A drum lampshade hangs from a central washer. Three of these parts, 120 degrees apart, join the washer to the shade's upper ring.

- Datum: the washer's top face and the shade's axis.
- Washer: steel, 32 mm across, 2.3 mm thick.
- A finial with a 9.5 mm stem is screwed down on the washer's middle and must turn freely.
- Ring: 4 mm steel wire, its centre line at 232.2 mm radius and 18.9 mm above the datum. A cloth edging wraps its top, inside and outside, so only its underside is free.
- The shade weighs about 7 N, shared by the three. It isn't used as a handle.
- Warm air from a 100 W bulb rises past it. White finish.
- 30,000 a year.

Steel wire, 4 mm thick, does this with one bend. Each part carries 2.3 N at the ring. At the washer's edge, 216 mm further in, that is 500 N mm on a section modulus of 6.3 mm³, or 79 MPa.

The wire lies flat on the washer and starts 7 mm from the axis. That gives 9 mm of overlap for the resistance weld and stays 2.2 mm clear of the finial's stem. It runs straight out to the ring's radius, then turns up through a 7.5 mm centre-line radius, generous enough for 4 mm wire. Its end butts against the ring's underside, the one side that the edging leaves free, and is welded there.

The wire is as thick as the ring's, so the upright end stays within the ring's width and the edging passes on both sides. White powder coat follows after welding.

The part in OpenSCAD (millimetres):

```openscad
// Spoke. The origin lies on the shade's axis, level with the centre line of the straight run: 2 mm above the washer's top face.

$fn = 96;

SADDLE_Z = 1198;
HARP_H = 230;
SHADE_D = 470;
SHADE_H = 310;
SHADE_Z = 1142;
FABRIC_T = 0.4;
LINER_T = 0.4;
RING_WIRE = 4;
HEM_R = (RING_WIRE + LINER_T + FABRIC_T) / 2;
RING_R = SHADE_D / 2 - FABRIC_T - LINER_T - RING_WIRE / 2;
RING_IN = HEM_R + FABRIC_T;
PANEL_Z = SHADE_Z + RING_IN;
PANEL_H = SHADE_H - 2 * RING_IN;
HUB_T = 2.28;
SPOKE_WIRE = 4;
SPOKE_START = 7;
SPOKE_R = 7.5;
HUB_Z = SADDLE_Z + HARP_H;
SPOKE_Z = HUB_Z + HUB_T + SPOKE_WIRE / 2;
SPOKE_PATH = [[SPOKE_START, 0], [RING_R, 0], [RING_R, PANEL_Z + PANEL_H - RING_WIRE / 2 - SPOKE_Z]];

eps = 0.01;

module spoke(path, d, r) {
    start = path[0];
    corner = path[1];
    end = path[2];

    // straight run
    translate([start[0], 0, start[1]])
        rotate([0, 90, 0])
            cylinder(d = d, h = corner[0] - r - start[0] + eps);

    // bend
    translate([corner[0] - r, 0, corner[1] + r])
        rotate([90, 0, 0])
            rotate(-90)
                rotate_extrude(angle = 90)
                    translate([r, 0])
                        circle(d = d);

    // upturned end
    translate([corner[0], 0, corner[1] + r - eps])
        cylinder(d = d, h = end[1] - corner[1] - r + eps);
}

spoke(SPOKE_PATH, SPOKE_WIRE, SPOKE_R);
```
